We need a slick tyre for a 1/10 racing truck that runs on carpet and smooth, hard-packed dirt. It isn't inflated: a foam ring inside holds it up.

Take the middle of the wheel as datum. The plastic wheel has bead seats 56 mm in diameter, 48 mm apart between flanges; the flanges are 62 mm across and 1.5 mm thick. The foam ring is 40 mm wide and 91 mm outside at its middle, and tapers toward 83 mm at its edges, which are rounded to a 4 mm radius. The tyre is glued to both seats and the flanges.

The shell's arch allows 100 mm of diameter, and the class's width rule allows 28 mm to each side of the middle. A landing puts 100 N on one wheel. The foam must be able to breathe as the tyre squashes, without drawing in dirt from the open side. Four per truck, 12,000 a year.

Grip and a soft carcass call for natural rubber, compression moulded as one hollow shell. The core comes out with the tyre, which is then stretched off it, so the open middle needs no split tooling inside.

The tread is 95 mm in diameter at its crown and 2 mm thick, and rests on the 91 mm foam. It curves down toward the edges, so the truck can lean without catching a sharp corner. The shoulders thicken to about 4.5 mm to hold the edge up in a corner, and the side walls are about 3 mm. Overall width is about 54 mm, inside the 56 mm allowed.

The beads are solid, 3 mm wide at the 56 mm seat, and widen into the walls. This gives the glue a full face against seat and flange.

Three 2.6 mm holes in the inner wall let air in and out on the side away from the dirt thrown up.

The model, in FreeCAD:

```python
"""Tyre."""

import math

import FreeCAD as App
import Part
from FreeCAD import Vector

SIDES = (-1, 1)  # inner, outer
TYRE_R = 47.5
RIM_W = 51
BEAD_R = 28
FLANGE_R = 31
TREAD = 2

ORIGIN = Vector(0, 0, 0)
AXIS = Vector(0, 0, 1)


def spun(points):
    corners = [Vector(r, 0, z) for r, z in points]
    face = Part.Face(Part.makePolygon(corners + corners[:1]))
    return face.revolve(ORIGIN, AXIS, 360)


def tyre_section(inset, shoulder=0):
    """The crowned outline, inset from the tread; z runs across it."""
    r, w = TYRE_R - inset, 27 - inset
    side = [
        Vector(FLANGE_R + 0.2, 0, w - 1.5),
        Vector(38 - shoulder / 2, 0, w - 0.3 - shoulder / 2),
        Vector(r - 3.2 - shoulder / 3, 0, w - 7 + inset / 2 - shoulder),
    ]
    low = [Vector(p.x, 0, -p.z) for p in side]
    edges = [
        Part.Arc(side[0], side[1], side[2]).toShape(),
        Part.Arc(side[2], Vector(r, 0, 0), low[2]).toShape(),
        Part.Arc(low[2], low[1], low[0]).toShape(),
        Part.LineSegment(low[0], side[0]).toShape(),
    ]
    return Part.Face(Part.Wire(edges))


bead = RIM_W / 2 - 1.5
tyre = tyre_section(0).revolve(ORIGIN, AXIS, 360)
tyre = tyre.cut(tyre_section(TREAD, 2.5).revolve(ORIGIN, AXIS, 360))
for s in SIDES:  # the beads run at full section into the walls
    tyre = tyre.fuse(spun([(r, s * z) for r, z in ((BEAD_R, bead), (BEAD_R, bead - 3), (FLANGE_R + 1, bead - 3), (37, bead))]))

# vents in the inner wall
for angle in (15, 135, 255):
    a = math.radians(angle)
    vent = Part.makeCylinder(2.6 / 2, 9, Vector(39 * math.cos(a), 39 * math.sin(a), -30))
    tyre = tyre.cut(vent)

result = tyre
Part.show(result)
```
